Needed 60 times a year, this part closes the belt pocket in the top of a wet robot arm's first link, on a 0.6 mm rubber gasket squeezed to 0.5 mm. From the shoulder axis, with x toward the elbow at 150 mm, the link tapers from 70 mm radius to 47.5 mm, its pocket ends at x = 94 mm, and a fixed ring of 95 mm diameter surrounds the elbow; M3 threads for closing the pocket are at (-53.7, ±31), (-16, ±59.9), (34, ±58.7), (62, ±54.5) and (116, ±44), and three more at (10.8, ±61.1) and (-62, 0) take a transport bracket, and in work plug screws on flat sealing washers. Dilute acids, alkalis and peroxide splash it, and the next link sweeps past 10 mm above the gasket.

The lid must stay flat between its screws and press evenly on the gasket, so I mill it from 3 mm aluminium plate. A fluoropolymer coat protects it from the splashes.

Its outline follows the link and stops at x = 126 mm, with a 98 mm round cut-out that leaves 1.5 mm round the elbow's ring.

The twelve closing screws sit in recesses 6.2 mm across and 1.8 mm deep. That leaves 1.2 mm under each head, and a 2.4 mm pan head stands only 0.6 mm proud. The three bracket holes are plain, because their sealing washers need the flat top face.

Two of the twelve are there for the edge beside the elbow, at (100, ±22). With only the link's ten threads, the two nearest screws would be 88 mm apart, and the lid wouldn't hold the gasket down between them. To squeeze the rubber by 0.1 mm takes about 1 N/mm², or 7 N per millimetre along the 7 mm strip between pocket and cut-out. Even a 40 mm wide band of the lid, held rigidly at both screws, would bow 7 × 88⁴ / (384 × 69,000 × 90) = 0.18 mm under that, more than the whole squeeze.

The added pair cuts the span to 44 mm and the bow to 0.011 mm, or to 0.055 mm if the band could tilt freely at its screws, which is still within the squeeze. I ask the gasket's designer for two 3.4 mm holes to match, and the link's designer for two M3 threads. The link is only 7.5 mm thick there, so these two screws are 6 mm long and reach 4.3 mm into it, and their threads are 5 mm deep in blind holes of 6 mm. That stretch of gasket should still be leak-tested before the arm goes to work.

The model, in OpenSCAD:

```openscad
// Upper lid.

$fn = 96;

CLEARANCE = 3.4;  // M3
COUNTERBORE = 6.2;
LINK = 150;
SHOULDER_R = 70;
ELBOW_R = 47.5;
LID_T = 3;
LID_SINK = 1.8;
EPS = 0.01;

function polar(radius, angle) = [radius * cos(angle), radius * sin(angle)];

function both_sides(points) =
    [for (p = points) for (side = p[1] == 0 ? [1] : [1, -1]) [p[0], side * p[1]]];

FAR = [LINK, 0];  // the next axis, in a link's own frame
UPPER_LID_HOLES = both_sides([polar(62, 150), polar(62, 105), [34, 58.7], [62, 54.5], [116, 44]]);
LID_EDGE_HOLES = both_sides([[100, 22]]);  // hold the gasket down beside the elbow; the link is thin there, so their screws are M3 x 6
LOCK_HOLES = both_sides([polar(62, 80), [-62, 0]]);

// Holes down from the top of the lid
module drill(places, diameter, depth) {
    for (p = places)
        translate([p[0], p[1], LID_T - depth])
            cylinder(d = diameter, h = depth + EPS);
}

module clear(places, sunk = 0) {
    drill(places, CLEARANCE, LID_T + EPS);
    if (sunk > 0)
        drill(places, COUNTERBORE, sunk);
}

// Two circles on the x axis and the tangents between them.
module tapered(r0, r1) {
    hull() {
        circle(r0, $fn = 360);
        translate(FAR) circle(r1, $fn = 360);
    }
}

module upper_lid_plan() {
    offset(r = 3) offset(delta = -3)
        difference() {
            tapered(SHOULDER_R, ELBOW_R);
            translate(FAR) circle(d = 2 * ELBOW_R + 3, $fn = 360);
            translate([126, -70]) square([74, 140]);
        }
}

difference() {
    linear_extrude(LID_T) upper_lid_plan();
    clear(concat(UPPER_LID_HOLES, LID_EDGE_HOLES), sunk = LID_SINK);
    clear(LOCK_HOLES);
}
```
